A 36 kg battery box of 2 mm steel sheet, 248 mm wide and 504 mm long, stands on a flat tray in a tracked carrier. One of these at each short wall holds it down and lets two people lift it out after undoing its screws from above. The tray has two M6 nuts for it, 150 mm apart and 18 mm out from the wall, and the tray ends 38 mm from the wall. The box's own floor carries the weight, so the part works only when rough ground throws the box up or sideways: 3 g, or 530 N at each end. Rain and mud splash reach it. 120 a year.

A wall, a tray and screws from above ask for an angle. I saw 200 mm of 30 × 30 × 3 mm steel angle in S235 and drill two 6.6 mm holes. No folding tool or fixture is needed beyond a drill stop.

The upright leg is welded to the box. Its length spreads the pull along the thin wall, which a short bracket at each screw would tear at. The flat leg lies level with the box's floor and ends 8 mm inside the tray's edge.

With the screws 18 mm out, a 10 mm screw head has 10 mm to the upright leg, enough for a key, and 7 mm to the free edge.

When the box is thrown up, each screw holds 265 N at 15 mm from the upright leg, 4 N m. If only a strip 30 mm wide resists, the 3 mm leg sees 88 MPa, well below yield. It is powder coated together with the box.

The model, in OpenSCAD:

```openscad
// Battery foot.

$fn = 96;

eps = 0.01;
M6_CLEAR = 6.6;
WALL = 3;
FOOT = 30;
FOOT_L = 200;
FOOT_HOLES = [-75, 75];
FOOT_HOLE_OUT = 18;

module foot() {
    difference() {
        rotate([90, 0, 90])
            linear_extrude(height = FOOT_L, center = true)
                polygon([[0, 0], [FOOT, 0], [FOOT, WALL], [WALL, WALL], [WALL, FOOT], [0, FOOT]]);
        for (x = FOOT_HOLES)
            translate([x, FOOT_HOLE_OUT, -eps])
                cylinder(d = M6_CLEAR, h = WALL + 2 * eps);
    }
}

foot();
```
